Before a drill is ground, its lower lip is turned against this finger, which sets how the point will lie to the wheel. The datum is where the drill's centre plane meets the vertical end face and the milled top of the arm that holds it (beyond this plane the arm stands 2 mm higher): an M3 screw enters the end face 8.5 mm to the far side and 8 mm down, the outer corner of the lip lies 2 to 4 mm below the top for drills of 5 to 13 mm and 1 to 2 mm above it for smaller ones in a chuck, and the lip should stand about half the drill's web beyond the centre plane. Only finger pressure acts on it, though in grinding dust; 4,000 a year.

Half the web grows with the drill, so one flat face can't suit every size. The finger runs forward at a slight slant: its near side lies 0.9 mm beyond the centre plane at the root and 0.3 mm at the tip.

A ramp rises 8 mm over the last 8.5 mm. Drills of 5 to 13 mm, whose corners lie low, touch near its foot, where the lead is greater. It is 0.7 mm there for a 5 mm drill and 0.6 for a 13, against half webs of about 0.4 and 1 mm, so it suits the middle of that range best. Small drills in the chuck stand higher and can only touch near its top, where the lead is least.

The piece is 1.5 mm stainless 304, so there is no plating for lips to scratch through. It is laser-cut, ramp included, and bent once with a 1.5 mm inside radius. The strip is 6 mm wide, and a 3.4 mm hole takes the screw. That leaves 0.2 mm of play each way, and nothing on the part keeps it from turning: 1 degree moves the top of the ramp, 11 mm above the screw, by another 0.2 mm. So the finger is fitted with a jig that lies in the arm's groove and holds the ramp in a slot, its near side 0.8 mm beyond the centre plane at its foot and 0.3 mm at the tip, while the screw is tightened. The slot holds both sides, since the turning screw would carry the top of the ramp away from the groove. A second screw or a pin would save the jig, but would keep the errors of the bend and the holes, which the play now takes up. At 0.5 Nm the screw presses with about 800 N; with a friction of 0.15 at a mean radius of 2.25 mm that gives 0.27 Nm, which holds the top of the ramp against about 25 N.

The part in FreeCAD (millimetres):

```python
"""Lip finger. The corner of the lower lip lies against the side of its ramp: at the foot, or at the top if the drill is in the collet chuck.

The origin lies in the arm's end face, 41.5 mm to the near side of the drill's centre plane and 8 mm below the arm's milled top; x runs forward, y to the far side and z up.
"""

import FreeCAD as App
import Part
from FreeCAD import Vector

CLEAR = {3: 3.4, 4: 4.5, 5: 5.5, 6: 6.6}  # holes for screws
SETTING_Y = 41.5
SETTING_END = 0
FINGER_T, FINGER_WIDTH, FINGER_RAMP, FINGER_SCREW = 1.5, 6, 8, (50, -8)
LIP_LEAD = (0.9, 0.3)  # at the finger's root and tip: it sets the lip about half a web ahead of the drill's axis
FINGER_X, FINGER_Y = SETTING_END + FINGER_T / 2, SETTING_Y + FINGER_T / 2
FINGER_FOLD = [(FINGER_X, 54), (FINGER_X, FINGER_Y + LIP_LEAD[0]), (SETTING_END + 3.5 + FINGER_RAMP, FINGER_Y + LIP_LEAD[1])]


def plate(points, thickness):
    """Extrude a closed outline by a vector, half of it to each side."""
    points = [p - thickness * 0.5 for p in points]
    return Part.Face(Part.makePolygon(points + points[:1])).extrude(thickness)


def fillet_at(shape, point, radius):
    """Fillet the edge whose middle is nearest to the point."""
    edge = min(shape.Edges, key=lambda e: e.CenterOfMass.distanceToPoint(point))
    return shape.makeFillet(radius, [edge])


root, tip = (Vector(x, y, 0) for x, y in FINGER_FOLD[1:])
out = (tip - root).normalize()
side = Vector(-out.y, out.x, 0) * (FINGER_T / 2)  # from the centre line to the strip's inner face
miter = (Vector(FINGER_T / 2, 0, 0) + side) * (1 / (1 - out.y))
inner, outer = root + miter, root - miter

# A strip along its centre line, bent at an inside radius
strip = plate([
    Vector(FINGER_X - FINGER_T / 2, FINGER_FOLD[0][1], 0),
    outer,
    tip - side,
    tip + side,
    inner,
    Vector(FINGER_X + FINGER_T / 2, FINGER_FOLD[0][1], 0),
], Vector(0, 0, FINGER_WIDTH))
strip = fillet_at(strip, inner, FINGER_T)
strip = fillet_at(strip, outer, 2 * FINGER_T)

foot = tip + Vector(0, 0, FINGER_WIDTH / 2)
ramp = plate([
    foot + out * x + Vector(0, 0, z)
    for x, z in [(-0.5 - FINGER_RAMP, 0), (0, 0), (0, FINGER_RAMP), (-0.5, FINGER_RAMP)]
], side * 2)

# Its play lets a jig set the ramp while the screw is tightened
screw_hole = Part.makeCylinder(
    CLEAR[3] / 2,
    4 * FINGER_T,
    Vector(SETTING_END - 2 * FINGER_T, FINGER_SCREW[0], 0),
    Vector(1, 0, 0),
)

result = strip.fuse(ramp).cut(screw_hole).removeSplitter()
Part.show(result)
```
